A long sheet-metal hood covers the brush of a panel washing robot. Each end needs a closing wall that also carries one end of the spray pipe. Coordinates (y, z): y backward, z from the glass, brush axis at (−140, 75).

1. It is joined to the inside of the hood's 1.5 mm 5052 sheet. From (−321.5, 131) that surface runs 9 up, R14.5 through 55°, 3 straight, R226.5 through 39°, 4 straight, R1.5 through 16°, then straight on down a 20° fall. At one end the sheet is notched 17 mm into this fall.
2. Spray pipe: M6 at (−305.5, 140), about 10 N.
3. M6 tie to the head's end plate at (−168, 152).
4. At the notched end a chain guard's edge runs from (−130, 185) to (−180, 88); keep 3 mm clear.
5. The same piece must serve both ends, 400 a year. Water, sun, hands.

Most of the outline follows the hood's inner surface, so that the cheek drops in and can be welded all along the seam. It is therefore 5052, like the hood: the two weld and coat as one piece. At 3 mm it gives the two M6 screws a firm seat, and the 10 N from the pipe hardly loads it.

The rear edge is free, and the chain guard decides it. The cheek stops 15 mm into the hood's last slope, 2 mm short of the notch, drops straight to z 160, then slants forward to (−166, 131). That keeps about 5 mm from the guard and leaves 12.5 mm from the tie's centre to the edge. The bottom runs straight along z 131.

With no folds and two plain 6.6 mm holes, the piece is the same from either side and serves both ends. It is laser cut, tumbled to take the sharpness off, and coated together with the hood.

CAD program (CadQuery, mm):

```python
"""Hood cheek."""

import math
import cadquery as cq

CLEAR = {3: 3.4, 4: 4.5, 5: 5.5, 6: 6.6, 8: 9.0, 10: 10.5, 12: 13}  # clearance holes
THIN, THIN_R = 1.5, 1.5
THICK = 3
HOOD_Y = -323
HOOD_Z = 131
HOOD_LIP = 9
NOSE_R, NOSE_TURN, NOSE_FLAT, HOOD_R, HOOD_TURN = 16, 55, 3, 228, 39
CROWN_FLAT, CREASE = 4, 16
HOOD_NOTCH = 17
CHEEK_BOLT = (-168, 152)
CHEEK_HEEL = -166
CHEEK_SLANT_Z = 160
PIPE_Y, PIPE_Z = HOOD_Y + NOSE_R + 1.5, HOOD_Z + HOOD_LIP


def shift(point, heading, distance):
    x, y = point
    a = math.radians(heading)
    return x + distance * math.cos(a), y + distance * math.sin(a)


def stations(start, heading, runs):
    """Point and direction at each end of a line of runs: a length, or (radius, degrees) turning clockwise."""
    p = start
    out = [(p, heading)]
    for run in runs:
        if isinstance(run, tuple):
            radius, turn = run
            centre = shift(p, heading - 90, radius)
            heading -= turn
            p = shift(centre, heading + 90, radius)
        else:
            p = shift(p, heading, run)
        out.append((p, heading))
    return out


def trace(sketch, start, heading, runs, inset=0):
    """Draws that line, inset to its right, and gives its end."""
    points = [shift(p, way - 90, inset) for p, way in stations(start, heading, runs)]
    sketch = sketch.moveTo(*points[0])
    for run, point in zip(runs, points[1:]):
        if isinstance(run, tuple):
            sketch = sketch.tangentArcPoint(point, relative=False)
        else:
            sketch = sketch.lineTo(*point)
    return sketch, points[-1]


hood_runs = [
    HOOD_LIP,
    (NOSE_R, NOSE_TURN),
    NOSE_FLAT,
    (HOOD_R, HOOD_TURN),
    CROWN_FLAT,
    (THIN + THIN_R, CREASE),
    HOOD_NOTCH - 2,
]

outline, end = trace(cq.Workplane("YZ"), (HOOD_Y, HOOD_Z), 90, hood_runs, THIN)
cheek = (
    outline.lineTo(end[0], CHEEK_SLANT_Z)
    .lineTo(CHEEK_HEEL, HOOD_Z)
    .close()
    .extrude(THICK / 2, both=True)
)

holes = (
    cq.Workplane("YZ")
    .pushPoints([(PIPE_Y, PIPE_Z), CHEEK_BOLT])
    .circle(CLEAR[6] / 2)
    .extrude(THICK, both=True)
)

result = cheek.cut(holes)
```
